A rack power strip has a folded hood, 240×93 mm in plan, that needs closing from below and bracing at its two ends; 20,000 are needed a year, for dry rooms. With zero at the plan centre and the unit's underside, the hood's front and rear lips start at z 1.2, leave 68 mm clear between them, have outer bends of 2.2 mm radius, and hold M3 threads at x 0 and ±93, y ±38.5 for 90° undercut flat-head screws, their heads 5.5 mm across and 0.85 mm high, that must sit flush. The bare inner faces of the end walls are at x ±118.8, every face there gets 0.1 mm of coat, and through each wall come an M3 screw at y 18 and a bracket's M4 at y −14, both at z 9.3, which must find their threads in this part while the bracket pushes or pulls with 250 N along x.

Two screws per end need threads standing upright behind the wall, so the plate turns up into an ear at each end. One sheet of 1.2 mm galvanised steel does both jobs: a die notches, countersinks, taps and folds it, and it is then powder coated.

The ears are 66.8 mm wide, which leaves 0.6 mm on each side between the lips. Their outer faces stand at x ±118.6, so the 0.2 mm gap to the wall is just filled by the two coats. At 15 mm high they reach well past the screws. Drawn collars lengthen the M4 thread to 2.5 mm and the M3 to 2.4 mm.

The flat part stops 2.2 mm inside the hood's outline, where the lips' bends end, so it bears only on flat metal. The countersinks go 0.85 mm deep and leave 0.35 mm of sheet under them. Reliefs 1.2 mm wide beside each ear keep the fold from tearing the plate.

CAD program (CadQuery, mm):

```python
"""Base plate."""

import cadquery as cq

LENGTH, DEPTH = 240, 93
SHEET = 1.2
BEND_R = 1  # the least that galvanised sheet bears
OUTER_R = BEND_R + SHEET
LIP = 12.5  # return flanges under the front and the rear
SEAM = 0.3  # half the gap between an ear and a lip
RELIEF = 1.2  # bend relief at the corners; a punch wide
POWDER = 0.1  # threads, countersinks, earth points and the faces between lips and base plate are masked, and show the zinc
BRACKET_LOWER = (-14, 9.3)
END_SCREW = (18, 9.3)
BRACKET_THREAD = 4
BRACKET_COLLAR = 1.3
BASE_INSET, BASE_R = 2.2, 3
EAR_W, EAR_H, EAR_CUT = DEPTH - 2 * LIP - 4 * SEAM, 15, 8  # an ear at each end rises between the lips and ties the end wall
EAR_INSET = SHEET + 2 * POWDER  # ear and wall lie coat on coat
SCREW = 3
SCREW_COLLAR = 1.2
SINK, SINK_HOLE = 5.6, 3.9
SCREWS = [(x, y) for x in (-93, 0, 93) for y in (-38.5, 38.5)]
ON_BASE = (True, True, False)


def at_ends(spot, inset=0):
    """A place on each end wall, or that far inside it; z points into the case."""
    return [
        cq.Workplane(cq.Plane(origin=(side * (LENGTH / 2 - inset), *spot), xDir=(0, 1, 0), normal=(-side, 0, 0)))
        for side in (-1, 1)
    ]


inside = (
    cq.Workplane("XY", origin=(0, 0, SHEET))
    .box(LENGTH - 2 * (EAR_INSET + SHEET), 2 * EAR_W, EAR_H, centered=ON_BASE)
    .edges("|Y").edges("<Z").fillet(BEND_R)
)
ears = (
    cq.Workplane("XY")
    .box(LENGTH - 2 * EAR_INSET, EAR_W, EAR_H, centered=ON_BASE)
    .edges("|Y").edges("<Z").fillet(OUTER_R)
    .cut(inside)
    .edges("|X").edges(">Z").chamfer(EAR_CUT)
)

notches = (
    cq.Workplane("XY")
    .pushPoints([(-LENGTH / 2, 0), (LENGTH / 2, 0)])
    .rect(2 * (EAR_INSET + OUTER_R) + RELIEF, EAR_W + 2 * RELIEF)
    .extrude(SHEET)
)
plate = (
    cq.Workplane("XY")
    .box(LENGTH - 2 * BASE_INSET, DEPTH - 2 * BASE_INSET, SHEET, centered=ON_BASE)
    .edges("|Z").fillet(BASE_R)
    .cut(notches)
    .union(cq.Workplane("XY").box(LENGTH - 2 * (EAR_INSET + OUTER_R), EAR_W, SHEET, centered=ON_BASE))
    .union(ears)
)
plate = (
    plate.copyWorkplane(cq.Workplane("XY").workplane(invert=True))
    .pushPoints(SCREWS)
    .cskHole(SINK_HOLE, SINK, 90)
)

for spot, thread, collar in (BRACKET_LOWER, BRACKET_THREAD, BRACKET_COLLAR), (END_SCREW, SCREW, SCREW_COLLAR):
    for place in at_ends(spot, EAR_INSET):
        plate = plate.union(place.circle((thread + SHEET) / 2).extrude(SHEET + collar))
        plate = plate.cut(place.circle(thread / 2).extrude(SHEET + collar))

result = plate
```
